On top of a shop robot sits a closed plastic head with an infrared laser scanner inside. The scanner looks out sideways, in an upright plane, through a slot in the head's flat wall. Close that slot against dust and fingers without blinding the scanner. 100 a year.

Measure from the slot's upright centre line and the plate that the head stands on. The slot is 14 mm wide and runs from the plate up to 107 mm, with 4 mm corner radii at the top.

Space inside is tight. The scanner's case starts 11.5 mm to one side of the centre line, its rotating optics' cover comes within 3.5 mm of the wall, and the head's ceiling is at 111.5 mm. Another pane closes the plate below, so don't touch the plate. The part carries no load beyond a prodding finger.

A flat pane bonded to the inside of the wall closes the slot and keeps its own edges out of reach. I choose acrylic that passes infrared, laser-cut from 3 mm sheet. That leaves half a millimetre to the optics' cover. Cast sheet sold as 3 mm can be up to 3.7 mm thick and would touch it, so measure the sheet and use none over 3.3 mm.

The pane is 22 mm wide, so it laps the wall by 4 mm on each side of the slot for the adhesive. More would hit the scanner's case, which is half a millimetre away. At the top it also laps by 4 mm and ends at 111 mm, just under the ceiling. At the bottom it stops 0.25 mm above the plate, so the head can be screwed down without loading the pane. All four corners are rounded by 2 mm.

The part in CadQuery (millimetres):

```python
"""Head window, drawn lying flat: X runs across from the slot's centre line, Y up from the plate."""

import cadquery as cq

WALL = 3
SEAM = 0.5  # the pane stops half of this above the plate
SCAN_W = 14
SCAN_LAP = 4
HEAD_PORT_H = 107

half = SCAN_W / 2 + SCAN_LAP
bottom = SEAM / 2
top = HEAD_PORT_H + SCAN_LAP

result = (
    cq.Workplane("XY")
    .center(0, (bottom + top) / 2)
    .rect(2 * half, top - bottom)
    .extrude(WALL)
    .edges("|Z")
    .fillet(2)
)
```
